- Closes the right foot of a 380 g walking toy from below and keeps the ankle's key and pin in their slots.
- Datum: the floor point under the ankle axis; x to the robot's left (the foot's inner side), y to the rear. The axis runs along y at z 16.5.
- Sole: top at z 2.8, pegs of 3 mm at (−10, ±36). Four 2 mm screws pass at (2, ±34) and (−21, ±27) into the foot shell's bosses, which end at z 4.2.
- Foot shell: inner wall at x −32 and +9.4, y ±44.7. Its leg opening, y −22.8 to 21.5, runs out through the inner side.
- Front slot, y −21.8 to −26.2, round at the top with 3.5 mm radius about the axis, flanks spreading downward at 22 degrees: holds a key whose underside is at z 12.5.
- Rear slot, from y 20.5 rearward, 1.65 mm radius at the top, same flanks: a 3 mm pin turns in it.
- Load: a child's 70 N push down the leg.
- Indoors; 50,000 a year.

The slots have to be open from below so that key and pin can enter, so this part fills them afterwards. I make it one ABS moulding: a 1.4 mm floor plate, clamped between bosses and sole, with two upright lugs.

The front lug ends at z 12.5, right under the key, and is about 9.9 mm wide there. Its 1.6 mm blade tapers to 1.4, so a 70 N push gives 70 / (9.9 × 1.4) = 5 MPa, which ABS carries easily. The rear lug ends in a saddle of 1.65 mm radius, which leaves the pin 0.15 mm to turn. Both lugs spread downward at the slots' 22 degrees, so they stand on broad feet.

A tongue of the plate, 44 mm wide, runs out to the inner side and closes the floor of the leg's opening. The holes clear the screws at 2.2 mm and the pegs at 3.3. The gate sits on a flat 0.5 mm deep at the rear edge, so its stub cannot touch the shell.

The part in CadQuery (millimetres):

```python
"""Right ankle bracket."""

import math
import cadquery as cq


class Form:
    def __init__(self, rows, full, at):
        self.rows = rows
        self.full = full
        self.at = at


DRAFT = 0.6
RUN = 0.15
FAR = 60
GATE_STUB = 0.5  # what is left of a gate; in a close seat it stands on a flat or in a pocket as deep
CLEAR = 2.2
SEAT = 1.6
ANKLE_Z = 16.5
PIN_D = 3
FOOT = Form(((2.8, 16.4, 29.4, 47.2, 47.2), (9, 15.8, 27.4, 44.7, 44.7), (16.8, 14.8, 21.5, 37.5, 37.5), (22.4, 12.5, 13, 29.5, 29.5), (23.6, 8, 7, 23, 23), (23.8, 4, 3, 16, 16)),
            (3.8, 2.7, 3.8, 2.7), cq.Vector(5, 0, 0))
SOLE_T = FOOT.rows[0][0]
FOOT_WALL = 1.8
FLOOR_Z = 4.2
WELL_FRONT = -22.8
WELL_REAR = 21.5
CHEEK = 3
SOLE_SCREWS, SOLE_PEGS, PEG_D = ((-2, -34), (21, -27), (-2, 34), (21, 27)), ((10, -36), (10, 36)), 3
KEY_R = 3.5
KEY_Z = 12.5
KEY_FLANK = 22


def slope(degrees):
    return math.tan(math.radians(degrees))


def blend(rows, t):
    """The row at t (0 to 1) on the smooth curve that the guide rows steer."""
    order = min(3, len(rows) - 1)
    spans = len(rows) - order
    knots = [0] * order + list(range(spans + 1)) + [spans] * order
    first = min(max(int(t * spans), 0), spans - 1)
    near = rows[first:first + order + 1]
    for step in range(1, order + 1):
        shares = [(t * spans - knots[first + k + step]) / (knots[first + k + order + 1] - knots[first + k + step]) for k in range(len(near) - 1)]
        near = [[u + (v - u) * share for u, v in zip(a, b)] for a, b, share in zip(near, near[1:], shares)]
    return near[0]


def solve(function, low, high):
    """Where a rising function passes zero."""
    for _ in range(36):
        middle = (low + high) / 2
        low, high = (low, middle) if function(middle) > 0 else (middle, high)
    return middle


def level(form, t, wall=0.0):
    """The section at t, a wall's thickness inside the skin: height, four reaches."""
    row, before, after = (blend(form.rows, t + step) for step in (0, -1e-4, 1e-4))
    rates = [(b - a) / (after[0] - before[0]) for a, b in zip(before[1:], after[1:])]
    mean = sum(rates) / 4
    rise = wall * mean / math.hypot(1, mean)
    reaches = [max(reach + rate * rise - wall * math.hypot(1, rate), 0.3) for reach, rate in zip(row[1:], rates)]
    return row[0] + rise, *reaches


def level_at(form, height, wall=0.0):
    return level(form, solve(lambda t: level(form, t, wall)[0] - height, 0, 1), wall)


def rim(form, section, turn):
    """A point of a section; turn runs from the front (0) by +x (90)."""
    height, left, right, front, back = section
    u, v = math.sin(math.radians(turn)), -math.cos(math.radians(turn))
    full = form.full[(u > 0) + 2 * (v > 0)]
    size = (abs(u) ** full + abs(v) ** full) ** (1 / full)
    return cq.Vector(u / size * (right if u > 0 else left), v / size * (back if v > 0 else front), height)


def outline(form, section):
    points = [rim(form, section, 180 + 360 * k / 32) + form.at for k in range(32)]
    return cq.Wire.assembleEdges([cq.Edge.makeSpline(points, periodic=True, parameters=list(range(33)))])


def body(form, wall=0.0):
    count = 3 * len(form.rows) - 4
    return cq.Workplane(obj=cq.Solid.makeLoft([outline(form, level(form, k / (count - 1), wall)) for k in range(count)]))


def block(xs, ys, zs):
    size = [b - a for a, b in (xs, ys, zs)]
    return cq.Workplane("XY").box(*size, centered=False).translate((xs[0], ys[0], zs[0]))


def wedge(r, z):
    """A key or its slot, seen from the front: round on the ankle's axis, and spreading downward to z."""
    x = r * math.cos(math.radians(KEY_FLANK))
    top = ANKLE_Z + r * math.sin(math.radians(KEY_FLANK))
    foot = x + (top - z) * slope(KEY_FLANK)
    return (
        cq.Workplane("XZ")
        .moveTo(x, top)
        .threePointArc((0, ANKLE_Z + r), (-x, top))
        .lineTo(-foot, z)
        .lineTo(foot, z)
        .close()
    )


def ankle_well(grow=0.0):
    """The opening for the leg below the floor's top, open to the inner side. grow: fore and aft."""
    front, rear = WELL_FRONT - grow, WELL_REAR + grow
    less = FLOOR_Z * slope(DRAFT)
    return (
        cq.Workplane("YZ")
        .polyline([(front + less, 0), (rear - less, 0), (rear, FLOOR_Z), (front, FLOOR_Z)])
        .close()
        .extrude(-FAR)
    )


def lug(r, y0, y1):
    return (
        cq.Workplane("XY", origin=(0, (y0 + y1) / 2, FLOOR_Z))
        .rect(FAR, abs(y1 - y0))
        .extrude(ANKLE_Z, taper=DRAFT)
        .intersect(wedge(r, FLOOR_Z).extrude(FAR, both=True))
    )


def ankle_bracket():
    """The left foot's floor, mirrored at the end for the right. Its two lugs close the slots of the foot shell under the key and the pin."""
    section = (SOLE_T, *level_at(FOOT, FLOOR_Z, FOOT_WALL + RUN)[1:])
    floor = cq.Solid.extrudeLinear(outline(FOOT, section), [], cq.Vector(0, 0, FLOOR_Z - SOLE_T))
    pin = cq.Workplane("XZ", origin=(0, 0, ANKLE_Z)).circle(PIN_D / 2 + RUN).extrude(-FAR)
    holes = (
        cq.Workplane("XY", origin=(0, 0, SOLE_T))
        .pushPoints(SOLE_SCREWS)
        .circle(CLEAR / 2)
        .extrude(FLOOR_Z - SOLE_T)
    )
    peg_holes = (
        cq.Workplane("XY", origin=(0, 0, SOLE_T))
        .pushPoints(SOLE_PEGS)
        .circle(PEG_D / 2 + RUN)
        .extrude(FLOOR_Z - SOLE_T)
    )
    bracket = (
        cq.Workplane(obj=floor)
        .union(body(FOOT).intersect(ankle_well(-RUN)))
        .union(lug(KEY_R - 0.4, WELL_FRONT - 0.3, WELL_FRONT - 0.3 - SEAT))
        .cut(block((-FAR, FAR), (-FAR, 0), (KEY_Z, FAR)))
        .union(lug(PIN_D / 2, WELL_REAR + 0.3, WELL_REAR + CHEEK - 0.6))
        .cut(block((-FAR, FAR), (0, FAR), (ANKLE_Z - 1, FAR)))
        .cut(pin)
        .cut(holes)
        .cut(peg_holes)
    )
    reach = bracket.val().BoundingBox().ymax
    return bracket.cut(block((-FAR, FAR), (reach - GATE_STUB, FAR), (-FAR, FAR)))


piece = ankle_bracket()

result = piece.mirror("YZ")
```
